- Job: carry six beam load cells in a row, so that a load on one does not disturb the next.
- Datum: middle of the row, on top of the base sheet. Pan axes lie at x = ±69, ±207 and ±345 mm.
- Each beam, on a 3 mm spacer, is held by two M5 screws 47.5 and 62.5 mm to the right of its pan axis. Its underside is 24 mm above datum.
- An adjustable M4 overload stop acts under each beam at the pan axis, with a lock nut. Stops and M5 heads are reached from below.
- A trough above is held by M4 screws midway between the pans, at y = +13, -13, +13, -13, +13 from left to right.
- M4 studs on the base: x = -355, -110, 160 and 405, y = ±36.
- It enters through an 846 x 122 mm opening.
- Load: 7 N per pan, 24 N at overload. Damp. 100 a year.

Stiffness decides this part, and so does room for screw heads underneath. A hat section gives both. It is cut and folded from 3 mm S235, then drilled, tapped and zinc plated.

The top is 46 mm wide and 21 mm above the base, which leaves 18 mm inside for the 5 mm heads, the stop nuts and a key. The feet spread to 88 mm and take the eight studs.

The section, with its rounded bends, has a second moment of about 22,500 mm⁴. A 7 N load in the middle of the longest stud gap, 270 mm, bends it by 7 x 270³ / (48 x 210,000 x 22,500), about 0.00061 mm. That is far below the cell's own movement.

The 3 mm top holds four turns of M4 thread, enough for the six stops and five trough screws. The M5 holes are 5.5 mm clear.

The rail is 790 mm long and sits off centre, because every beam reaches to the right of its pan.

CAD program (CadQuery, mm):

```python
"""Cell rail."""

import cadquery as cq

PITCH = 138
STATIONS = [PITCH * (k - 2.5) for k in range(6)]
WELL_Y = 172
SKIRT_Z = 6
M5_FREE = 5.5
RAIL_T, RAIL_TOP, RAIL_W, RAIL_SPAN, RAIL_X0, RAIL_X1 = 3, 27, 46, 88, -370, 420
RAIL_STUDS = [(x, WELL_Y + s * 36) for x in (-355, -110, 160, 405) for s in (-1, 1)]
CELL_HOLES = 15
CELL_REACH = 55
GUTTER_POSTS = [(x + PITCH / 2, WELL_Y + 13 * (-1) ** k) for k, x in enumerate(STATIONS[:-1])]


def row(y, offsets=(0,)):
    """Points at each station."""
    return [(x + dx, y) for x in STATIONS for dx in offsets]


RAIL_TAPS = row(0) + [(x, y - WELL_Y) for x, y in GUTTER_POSTS]
CELL_FIXINGS = (CELL_REACH - CELL_HOLES / 2, CELL_REACH + CELL_HOLES / 2)

high, y = RAIL_TOP - SKIRT_Z, RAIL_W / 2
t = RAIL_T

# The section of a folded sheet: the inside radius is t, the outside radius 2 * t.
rail = (
    cq.Workplane("YZ", origin=(RAIL_X0, 0, 0))
    .moveTo(-RAIL_SPAN / 2, t)
    .lineTo(-y - t, t)
    .tangentArcPoint((t, t))
    .lineTo(-y, high - 2 * t)
    .tangentArcPoint((2 * t, 2 * t))
    .lineTo(y - 2 * t, high)
    .tangentArcPoint((2 * t, -2 * t))
    .lineTo(y, 2 * t)
    .tangentArcPoint((t, -t))
    .lineTo(RAIL_SPAN / 2, t)
    .lineTo(RAIL_SPAN / 2, 0)
    .lineTo(y + t, 0)
    .tangentArcPoint((-2 * t, 2 * t))
    .lineTo(y - t, high - 2 * t)
    .tangentArcPoint((-t, t))
    .lineTo(-y + 2 * t, high - t)
    .tangentArcPoint((-t, -t))
    .lineTo(-y + t, 2 * t)
    .tangentArcPoint((-2 * t, -2 * t))
    .lineTo(-RAIL_SPAN / 2, 0)
    .close()
    .extrude(RAIL_X1 - RAIL_X0)
)

rail = (
    rail.faces(">Z").workplane(origin=(0, 0, 0))
    .pushPoints(row(0, CELL_FIXINGS)).hole(M5_FREE)
    .pushPoints(RAIL_TAPS).hole(4)
    .pushPoints([(x, v - WELL_Y) for x, v in RAIL_STUDS]).hole(M5_FREE)
)

result = rail
```
